The hood of a driverless carrier is a welded cover of 2 mm steel sheet, 680 mm wide. This part closes its front below a sloping nose. The datum is the front end of the flat top, with heights from the floor.

- Behind: it meets the hood's two upright sides at the datum, each from 135 mm up to 303 mm.
- Above: the nose panel's underside falls at 30 degrees from 303 mm at the datum.
- Below: a flat ring is welded inside its foot, at 135 mm.
- The nose reaches 135 mm forward, with quarter-round corners of 135 mm radius. The ring, inside the wall, reaches 133 mm, with corners of 133 mm radius.
- A blue signal lamp stands inside each corner, facing 53 degrees from the side toward the front. Its board is 120 mm wide and 24 mm high, centred at 198 mm. A curved acrylic pane, 146 mm wide, is glued inside.
- It takes knocks and bare hands, but no load.
- 200 a year, with no press tools.

One strip of 2 mm DC01 makes the front and both corners, so no weld shows there. The laser cuts the outline and the window openings, whose waste stays in on small tabs until the strip is rolled, so that the sheet doesn't kink there. The strip's ends are pre-bent in the rolls, which would otherwise leave them flat; both corners are then rolled to 135 mm radius. No press tool is needed.

The upper edge is cut to meet the nose. It is level at 225 mm along the front (303 - 135 x tan 30°) and climbs round each corner to 303 mm.

Each lamp opening is 136 mm wide seen square on, which leaves the pane 5 mm to be glued at each end. Its top follows the nose's slope: the opening is 48 mm high toward the side and 23 mm toward the front, with at least 35 mm of steel above it. That costs some light, since in the middle the opening ends at 201 mm and hides the top 9 mm of the lamp board.

The foot's outer edge and the openings' rims are broken by 0.3 mm for hands. Edges that go into welds stay square.

The part in CadQuery (millimetres):

```python
"""Front wall."""

import math
import cadquery as cq

WIDTH = 680
HEIGHT = 305
NOSE = 135  # length of a nose, and radius of its corners
SLOPE = 30
CORNER_X = WIDTH / 2 - NOSE
GROOVE_HIGH = 135
SKIN = 2  # thickness of the sheet
EDGE_BREAK = 0.3
LAMP_ANGLE = 53  # middle of a corner window, from the side
WINDOW_W, WINDOW_R = 136, 5  # seen square on
WINDOW_TOP, WINDOW_LOW = (225, 201, 190), (177, 165, 167)  # heights at the side, middle and front
LAMP = math.radians(LAMP_ANGLE)
WINDOW_VIEW = cq.Plane(
    origin=(0, 0, 0),
    xDir=(-math.sin(LAMP), -math.cos(LAMP), 0),
    normal=(-math.cos(LAMP), math.sin(LAMP), 0),
)
RISE = math.tan(math.radians(SLOPE))
NOSE_EDGE_Z = HEIGHT - SKIN - NOSE * RISE  # top of an end wall


def window_prism(width, top, low, radius):
    """A corner window's outline, drawn out from the corner's centre."""
    upper = list(zip((-width / 2, 0, width / 2), top))
    lower = list(zip((-width / 2, 0, width / 2), low))
    outline = (
        cq.Sketch()
        .arc(upper[0], upper[1], upper[2])
        .segment(upper[2], lower[2])
        .arc(lower[2], lower[1], lower[0])
        .segment(lower[0], upper[0])
        .assemble()
        .vertices()
        .fillet(radius)
    )
    return cq.Workplane(WINDOW_VIEW).placeSketch(outline).extrude(-2 * NOSE)


def corner_face(radius):
    """The front left corner's face, about its centre."""
    margin = radius + 15
    # a block hollowed to the corner's radius, so that the face looks inward
    block = (
        cq.Workplane("XY", origin=(0, 0, GROOVE_HIGH))
        .moveTo(0, -radius)
        .threePointArc((radius * math.sqrt(0.5), -radius * math.sqrt(0.5)), (radius, 0))
        .lineTo(margin, 0)
        .lineTo(margin, -margin)
        .lineTo(0, -margin)
        .close()
        .extrude(HEIGHT - GROOVE_HIGH)
    )
    top = HEIGHT - SKIN
    above = (
        cq.Workplane("YZ")
        .polyline([
            (NOSE, top + NOSE * RISE),
            (-2 * NOSE, top - 2 * NOSE * RISE),
            (-2 * NOSE, top + NOSE * RISE),
        ])
        .close()
        .extrude(2 * NOSE, both=True)
    )
    window = window_prism(WINDOW_W, WINDOW_TOP, WINDOW_LOW, WINDOW_R)
    return (
        block.cut(above)
        .cut(window)
        .faces("%CYLINDER")
        .sort(lambda face: face.Area())
        .last()
        .val()
    )


def end_wall(rim_break):
    """A nose's rolled wall; y = 0 is the deck's end. Its edges stand square to the sheet."""
    rolled = cq.Workplane(obj=corner_face(NOSE).thicken(SKIN)).translate((CORNER_X, 0, 0))
    outside = rolled.faces().sort(lambda face: face.Area()).last().val()
    rolled = rolled.newObject(outside.innerWires()[0].Edges()).chamfer(rim_break)
    flat = cq.Workplane("XY", origin=(0, SKIN / 2 - NOSE, GROOVE_HIGH)).box(
        2 * CORNER_X, SKIN, NOSE_EDGE_Z - GROOVE_HIGH, centered=(True, True, False)
    )
    return rolled.mirror("YZ", union=True).union(flat)


def on_outside(edge):
    """Whether an edge of the wall's foot is an outer one."""
    p = edge.positionAt(0.5)
    return math.hypot(max(abs(p.x) - CORNER_X, 0), p.y) > NOSE - EDGE_BREAK


blank = end_wall(rim_break=EDGE_BREAK)

# The outer edge of the wall's foot. Its top and ends are welded seams.
result = blank.faces("<Z").edges().filter(on_outside).chamfer(EDGE_BREAK)
```
